- Four of these posts carry the upper deck of a small classroom robot above the lower one.
- The facing surfaces of the decks are 30 mm apart. Each deck is 1.6 mm thick and has a 3.2 mm hole on the post's axis.
- Either deck must come off alone, with a screwdriver, many times over.
- On the lower deck, a wheel notch begins 4 mm from the post's axis, and the rim is 4.4 mm away on the other side.
- The four share 1.7 N from the upper deck and its load. When the robot is lifted by its top they hold about 1.8 N in tension.
- Used indoors; 20,000 a year.

The loads are tiny, so repeated screwing and the narrow place between notch and rim settle this part. I turn it from 5 mm brass hexagon bar. Brass cuts cleanly and takes a durable M3 thread, and the flats give pliers a hold. Across its corners it measures 5.8 mm, inside the 8 mm that the notch leaves.

Each end has its own M3 thread, so one deck can come off while the other stays fixed. An M3 x 8 screw passes 1.6 mm of deck and enters 6.4 mm, so 8 mm of full thread is enough. The 2.5 mm tapping hole runs on to 11 mm to leave room for the tap's point and chips. Some 6.5 mm of solid bar stays between the two drill points.

The mouths are countersunk to 3.2 mm to start the screw. The end faces are chamfered down to 4.8 mm across, so that no sharp corner cuts the board.

The model, in build123d:

```python
"""Standoff."""

from math import radians, tan
from build123d import *

STANDOFF_L, STANDOFF_AF, STANDOFF_FACE_D, STANDOFF_MOUTH_D = 30, 5, 4.8, 3.2
STANDOFF_THREAD, STANDOFF_TAP_DRILL = 8, 2.5
STANDOFF_DRILLED = 11

flat, face, mouth, thread = STANDOFF_AF / 2, STANDOFF_FACE_D / 2, STANDOFF_MOUTH_D / 2, 3 / 2
point = STANDOFF_TAP_DRILL / 2 / tan(radians(59))
with BuildPart() as standoff:
    with BuildSketch(Plane.XZ):
        # M3 at each end, with a countersunk mouth
        half = [(0, STANDOFF_DRILLED + point), (STANDOFF_TAP_DRILL / 2, STANDOFF_DRILLED), (STANDOFF_TAP_DRILL / 2, STANDOFF_THREAD),
                (thread, STANDOFF_THREAD), (thread, mouth - thread), (mouth, 0), (face, 0), (flat + 1, flat + 1 - face)]
        Polygon(*half, *[(r, STANDOFF_L - z) for r, z in reversed(half)], align=None)
    revolve()
    with BuildSketch():
        RegularPolygon(flat, 6, major_radius=False)
    extrude(amount=STANDOFF_L, mode=Mode.INTERSECT)

result = standoff.part
```
